This piece winds up a hopping toy. Once a turn it pushes a flat ABS shelf away from the shaft, then lets it fall back all at once.

Datum: the shaft axis, and a plane 0.3 mm outside the leg; x points outward. The shelf is 9.5 mm wide, centred above the axis, and covers x = 0 to 4.2. It rests 17.7 mm from the axis and must be pushed to 31 mm against 2.8 N rising to 4.5 N. After the drop it needs about half a turn of rest. The top turns forward, at 60 to 79 rpm.

The drive socket has its mouth at x = 1.7 and its floor at x = −6.4. It is a 7 mm bore, narrowing inward by 1° a side, with flats 0.9 mm below the axis and 2.4 mm behind it. Under the lower flat runs a channel 4 mm wide, to 3.3 mm below the axis, with a catch window from x = −6.4 to −4.75. The socket is 10 mm across outside, and from its mouth to x = −0.2 the channel cuts right through its wall. Children fit and remove the piece by hand. 100,000 a year; some dust.

Acetal slides well on ABS and bends without cracking, so one injection moulding can be both working edge and snap.

The outline has two halves. The low half grows from radius 16.9 to 17.7 and gives the shelf its rest. The other is an arc that climbs to 31 mm, with no slope at its start. The nose has a radius of 1 mm, so the drop is sudden, and the step behind it is hollowed 4.8 mm so that the falling shelf's edge stays clear.

The edge is 4.2 mm thick, like the shelf's reach. The back is cored out inside a 1.8 mm rim, which keeps the walls even. Five waffled hearts decorate the front.

The stem is 8.6 mm long and seats on the socket's floor. Its two flats match the socket and make the piece one-sided. Below it a tongue, 3.6 × 1.25 mm with a 0.7 mm barb, springs into the window. It should let go at about 35 N, still to be tested.

The model, in build123d:

```python
"""Left cam."""

from functools import cache
from math import cos, hypot, radians, sin, tan
from build123d import *

DRAFT, PIN_DRAFT = 0.6, 1  # on walls; on bores and posts
WALL = 2
CAM_T = 4.2
CAM_RIM = 1.8
CAM_HEEL, CAM_LOW, CAM_HIGH = 16.9, 17.7, 31  # radii: under the step, where the rise begins, at the nose
CAM_NOSE, CAM_STEP = 1, 4.8
STEM_R, STEM_FLAT, STEM_SIDE, STEM_L, STEM_CORE_R = 3.5, -0.9, 2.4, 8.4, 1.1
TONGUE_W, TONGUE_T, TONGUE_Z, TONGUE_BARB, TONGUE_CATCH, TONGUE_HOOK = 3.6, 1.25, -3.2, 0.7, -4.85, 80
HEARTS, HEART_AT, HEART_SPREAD, HEART_RIM = 5, 11, 2.7, 1
WAFFLE_DEPTH, WAFFLE_RISE, WAFFLE_PITCH = 0.6, 0.25, 1.6
CAM_CHAMFER = 0.4
LIFT = CAM_HIGH - CAM_LOW
CAM_LOBE = (CAM_HIGH + CAM_LOW) / 2
END_PLAY = 0.2


def taper(length, angle=DRAFT):
    return length * tan(radians(angle))


def drafted(outline, plane, start, end, angle):
    """An outline drawn out from start to end along the plane's normal; it shrinks by the draft angle on the way."""
    with BuildPart() as prism:
        for solid in extrude(outline, abs(end - start), dir=(0, 0, 1), mode=Mode.PRIVATE).solids():
            add(solid.draft(solid.faces().filter_by(Axis.Z, reverse=True), Plane.XY, angle) if angle else solid)
        if end < start:
            mirror(about=Plane.XY, mode=Mode.REPLACE)
    return plane.offset(start) * prism.part


def along_x(outline, start, end, angle=DRAFT):
    return drafted(outline, Plane.YZ, start, end, angle)


def along_y(outline, start, end, angle=DRAFT):
    return drafted(outline, Plane.XZ, -start, -end, angle)


def disc(r, *centres):
    with BuildSketch() as outline:
        with Locations(*(centres or [(0, 0)])):
            Circle(r)
    return outline.sketch


def plate(u0, u1, v0, v1, r=0):
    with BuildSketch() as outline:
        with Locations(((u0 + u1) / 2, (v0 + v1) / 2)):
            Rectangle(abs(u1 - u0), abs(v1 - v0))
        if r:
            fillet(outline.vertices(), r)
    return outline.sketch


def figure(*corners, r=0):
    with BuildSketch() as outline:
        Polygon(*corners, align=None)
        if r:
            fillet(outline.vertices(), r)
    return outline.sketch


def key_outline(less=0):
    """The key by which a cam is driven. Its second flat faces the back on both sides, so a cam goes into its own side only."""
    with BuildSketch() as outline:
        Circle(STEM_R - less)
        add(plate(-2 * STEM_R, STEM_SIDE - less, STEM_FLAT + less, 2 * STEM_R), mode=Mode.INTERSECT)
    return outline.sketch


def end_edges(part, axis, which=-1):
    return part.faces().filter_by(axis).sort_by(axis)[which].edges()


def cam_step():
    """The hollow under the nose."""
    chin = CAM_HIGH - 2 * CAM_NOSE
    return Edge.make_three_point_arc((0, chin), (-CAM_STEP, (chin + CAM_HEEL) / 2), (0, CAM_HEEL))


def cam_outline():
    """A low half that passes under the shelf without touching it, a rising half, and a hollow step under the nose."""
    step = cam_step()
    with BuildSketch() as outline:
        with BuildLine():
            ThreePointArc(step @ 1, ((CAM_HEEL + CAM_LOW) / 2, (CAM_HEEL - CAM_LOW) / 2), (0, -CAM_LOW))
            ThreePointArc((0, -CAM_LOW), (-CAM_LOBE, LIFT / 2), (0, CAM_HIGH))
            ThreePointArc((0, CAM_HIGH), (CAM_NOSE, CAM_HIGH - CAM_NOSE), step @ 0)
            add(step)
        make_face()
        fillet(outline.vertices().sort_by(Axis.Y)[1:3], 2)
    return outline.sketch


def heart(grow=0):
    """One leaf of the waffle iron; it points to the cam's centre."""
    half_angle = radians(180 / HEARTS)
    tip = (HEART_RIM / 2 - grow) / sin(half_angle)
    run = (HEART_AT - tip) * cos(half_angle) + HEART_SPREAD * sin(half_angle)
    u, v = tip + run * cos(half_angle), run * sin(half_angle)
    r = hypot(u - HEART_AT, v - HEART_SPREAD)
    notch = HEART_AT + (r * r - HEART_SPREAD ** 2) ** 0.5
    with BuildSketch() as outline:
        with BuildLine():
            for way in (1, -1):
                Line((tip, 0), (u, way * v))
                ThreePointArc((u, way * v), (HEART_AT + r, way * HEART_SPREAD), (notch, 0))
        make_face()
    return outline.sketch


def cam(side):
    """Origin: on the shaft's axis, in the back face, which stands 0.3 mm clear of the leg."""
    floor, turns = CAM_T - WAFFLE_DEPTH, [180 + 360 * k / HEARTS for k in range(HEARTS)]
    leaf = heart().face()
    grid = [(WAFFLE_PITCH * (i + 0.6), WAFFLE_PITCH * j / 2) for i in range(10) for j in range(-8, 9) if j % 2 == i % 2]
    studs = [p for p in grid if leaf.is_inside(p) and leaf.outer_wire().distance_to(p) > 0.72]
    stud = figure((0.7, 0), (0, 0.7), (-0.7, 0), (0, -0.7))
    with BuildSketch() as flower:
        with PolarLocations(0, HEARTS, 180):
            add(heart(HEART_RIM))
    with BuildSketch() as hollow:  # the back is cored out inside its rim
        add(disc(CAM_LOBE - CAM_RIM, (0, LIFT / 2)) & plate(-2 * CAM_HIGH, 0, -CAM_HIGH, CAM_HIGH))
        add(disc((CAM_HEEL + CAM_LOW) / 2 - CAM_RIM + 0.1, (0, (CAM_HEEL - CAM_LOW) / 2)))
        add(disc(cam_step().radius + CAM_RIM + 0.2, cam_step().arc_center), mode=Mode.SUBTRACT)
        fillet(hollow.vertices().sort_by(Axis.Y)[-1], 0.8)
    with BuildPart() as snail:
        add(along_x(cam_outline(), 0, CAM_T, PIN_DRAFT))
        fillet(end_edges(snail.part, Axis.X), 0.8)
        chamfer(end_edges(snail.part, Axis.X, 0), CAM_CHAMFER)
        add(along_x(hollow.sketch, 0, CAM_T - WALL, 0), mode=Mode.SUBTRACT)
        add(along_x(flower.sketch, CAM_T, CAM_T + WAFFLE_RISE, 0))
        add([along_x(heart().rotate(Axis.Z, turn), floor, CAM_T + 1, 0) for turn in turns], mode=Mode.SUBTRACT)
        pyramid = along_x(stud, floor, CAM_T - 0.05, 30)
        add([Rot(turn, 0, 0) * Pos(0, *p) * pyramid for turn in turns for p in studs])
        # The keyed stem, and the tongue whose barb goes in at about 15 N and lets go at about 35 N
        web, end, barb = CAM_T - WALL, CAM_T - WALL - STEM_L, TONGUE_Z - TONGUE_BARB
        stem = along_x(key_outline(), web, end - END_PLAY, PIN_DRAFT)
        add(stem.chamfer(0.4, None, end_edges(stem, Axis.X, 0)))
        add(along_x(disc(STEM_CORE_R, ((STEM_SIDE - STEM_R) / 4, (STEM_R + STEM_FLAT) / 2)), end - END_PLAY, web, PIN_DRAFT), mode=Mode.SUBTRACT)
        profile = figure((web, 0), (web, barb - 0.05), (0, barb - 0.05), (0, TONGUE_Z), (TONGUE_CATCH, TONGUE_Z), (TONGUE_CATCH - taper(TONGUE_BARB, 90 - TONGUE_HOOK), barb),
                         (end + 0.9, barb), (end, TONGUE_Z + 0.15), (end, 0))
        add(along_y(profile, -TONGUE_W, TONGUE_W, 0) & along_x(plate(-TONGUE_W / 2, TONGUE_W / 2, barb - 1, TONGUE_Z + TONGUE_T), web, end, PIN_DRAFT))
        if side < 0:
            mirror(about=Plane.YZ, mode=Mode.REPLACE)
    return snail.part


@cache
def make_left_cam():
    return cam(1)


result = make_left_cam()
```
